The operator's panel of a palletizing robot stands in a shelf above the control cabinet. The post that carries the shelf is yours. Heights are from the cabinet's roof, and depths from the post's front face.

The post stands on a steel foot plate whose top is at 6. The shelf is 3 mm sheet and leans back 12°. Two M5 × 8 screws hold it, 75 apart, at a height of 288 and 23 back. A hand valve sits on the post's front, held from behind by two M6 screws on the centre line at 65 and 105. The panel's lead hangs 70 to one side of the centre.

Someone will hit the stop button with 150 N, 390 mm of lever above the foot. Our deburring drum takes 300 mm at most. 100 a year.

A flat strip with a single bend gives both the upright and the leaning face. It is laser-cut from 6 mm S235, 110 wide, and bent 12° at a height of 180. The upright part measures 174 and the leaning part 125, so at 299 mm it still goes into the drum.

The blow on the stop button settles the thickness. 150 N × 390 mm = 58.5 Nm on a section of 110 × 6, whose modulus is 660 mm³, gives 89 MPa at the foot. In 4 mm it would be 200 MPa, too near the steel's yield.

The 110 width leaves 15 mm to the middle of the panel's lead. Two M5 threads are tapped straight into the leaning face and take the 5 mm of screw behind the shelf, so no nuts are needed. The valve has two plain 6.6 mm holes. The post is welded to its foot plate and coated with it.

CAD program (CadQuery, mm):

```python
"""Pendant post."""

import math
import cadquery as cq

CLEAR = {3: 3.4, 4: 4.5, 5: 5.5, 6: 6.6, 8: 9, 10: 11, 12: 13.5}
CABINET_TOP = 215 + 490
VALVE_HEIGHT = 790
VALVE_SCREW = 20
PENDANT_TILT = 12
PENDANT_SCREW = (37.5, 100)
POST_T = 6
POST_W = 110
POST_H = 180


def polar(r, angle):
    return r * math.cos(math.radians(angle)), r * math.sin(math.radians(angle))


POST_LEAN = 125
SHELF_RISE = 10


def make_pendant_post():
    t, (up, back) = POST_T, polar(1, PENDANT_TILT)
    top = (POST_LEAN * back, POST_H + POST_LEAN * up)
    inner = (t, POST_H - t * math.tan(math.radians(PENDANT_TILT / 2)))
    post_face = cq.Plane(origin=(0, 0, POST_H), xDir=(1, 0, 0), normal=(0, -up, back))
    valve_face = cq.Plane(origin=(0, t, VALVE_HEIGHT - CABINET_TOP), xDir=(1, 0, 0), normal=(0, 1, 0))
    x, y = PENDANT_SCREW

    post = (
        cq.Workplane("YZ")
        .workplane(offset=-POST_W / 2)
        .polyline([(0, t), (0, POST_H), top, (top[0] + t * up, top[1] - t * back), inner, (t, t)])
        .close()
        .extrude(POST_W)
    )
    post = post.edges(cq.selectors.NearestToPointSelector((0, 0, POST_H))).fillet(2 * t)
    post = post.edges(cq.selectors.NearestToPointSelector((0, *inner))).fillet(t)

    return (
        post
        .copyWorkplane(cq.Workplane(post_face))
        .pushPoints([(k * x, y + SHELF_RISE) for k in (1, -1)])
        .hole(5, t)
        .copyWorkplane(cq.Workplane(valve_face))
        .pushPoints([(0, k * VALVE_SCREW) for k in (1, -1)])
        .hole(CLEAR[6], t)
    )


result = make_pendant_post()
```
